Function: hold down the lid of an oil filter, and come off quickly for a cartridge change.

An M16 stud rises through the lid's centre. A copper sealing ring, 24 mm outside and 16.2 mm inside, lies round it on a 60 mm boss. The stud ends 24.5 mm above the ring's upper face. Oil pressure of 2.5 bar and the lid's seal together pull with about 8 kN. Oil can creep up the stud's thread and must not escape.

The user spins the part by hand and tightens it with a 32 mm spanner, which should not slip off upward or scrape the lid. Yearly need: 120.

Oil on the thread rules out an open nut, so the M16 hole is blind. It is 30 mm deep: the stud engages for 24.5 mm, about 1.5 diameters, and cannot bottom. The copper ring seals underneath.

The outside is a 32 mm hexagon, 19 mm high, between two round collars of 42 mm. The lower collar keeps the spanner off the lid and covers the whole ring. The upper one, 18 mm high, stops the spanner slipping off and gives fingers a grip. Total height is 42 mm.

I turn and tap it from free-cutting bar, then mill the flats between the collars. The stud sees 8,000 / 157 = 51 N/mm², so a stronger nut steel would gain nothing. Blackening suits an oily place.

The part in build123d (millimetres):

```python
"""Filter nut."""

import math
from build123d import *

ADD, CUT = Mode.ADD, Mode.SUBTRACT
TURNS = {"+Z": (0, 0, 0), "-Z": (180, 0, 0), "+X": (0, 90, 0), "-X": (0, -90, 0), "+Y": (-90, 0, 0), "-Y": (90, 0, 0)}


def at(x=0, y=0, z=0, way="+Z", spin=0):
    """A place whose own z axis points the given way."""
    return Location((x, y, z), TURNS[way]) * Rot(0, 0, spin)


def polar(radius, angle):
    return radius * math.cos(math.radians(angle)), radius * math.sin(math.radians(angle))


def within(frames, places):
    return [frame * place for frame in frames for place in places]


LID_NUT_D, LID_NUT_H, LID_NUT_WAIST, LID_NUT_THREAD = 42, 42, (5, 24), 30


def outline(points):
    """A face through corners (u, v) or (u, v, radius)."""
    if sum(a[0] * b[1] - b[0] * a[1] for a, b in zip(points, [*points[1:], points[0]])) < 0:
        points = points[::-1]
    with BuildSketch(mode=Mode.PRIVATE) as sketch:
        Polygon(*[p[:2] for p in points], align=None)
        for radius in sorted({p[2] for p in points if len(p) > 2 and p[2]}):
            corners = [p[:2] for p in points if p[2:] == (radius,)]
            fillet([v for v in sketch.vertices() if any(math.dist((v.X, v.Y), c) < 1e-4 for c in corners)], radius)
    return sketch.sketch


def prism(axis, points, start, end, mode=ADD):
    """An outline extruded along X (y, z), Y (x, z) or Z (x, y)."""
    low, high = sorted((start, end))
    plane = {"X": Plane.YZ.offset(low), "Y": Plane.XZ.offset(-high), "Z": Plane.XY.offset(low)}[axis]
    extrude(plane * outline(points), high - low, dir=plane.z_dir, mode=mode)


def turned(points, mode=ADD):
    """An outline (radius, z) revolved about z."""
    revolve(Plane.XZ * outline(points), Axis.Z, mode=mode)


def rounds(places, d, z0, z1, mode=ADD):
    """A cylinder along the z axis of each place."""
    with Locations(*within(places, [at(z=(z0 + z1) / 2)])):
        Cylinder(d / 2, abs(z1 - z0), mode=mode)


def disc(d, z0, z1, mode=ADD):
    rounds([at()], d, z0, z1, mode)


def hexagon(flats, z0, z1, mode=ADD):
    prism("Z", [polar(flats / math.sqrt(3), 60 * k) for k in range(6)], z0, z1, mode)


with BuildPart() as nut:
    disc(LID_NUT_D, 0, LID_NUT_WAIST[0])
    hexagon(32, *LID_NUT_WAIST)
    turned([(0, LID_NUT_WAIST[1]), (LID_NUT_D / 2, LID_NUT_WAIST[1]), (LID_NUT_D / 2, LID_NUT_H, 3), (0, LID_NUT_H)])
    disc(16, 0, LID_NUT_THREAD, CUT)

result = nut.part
```
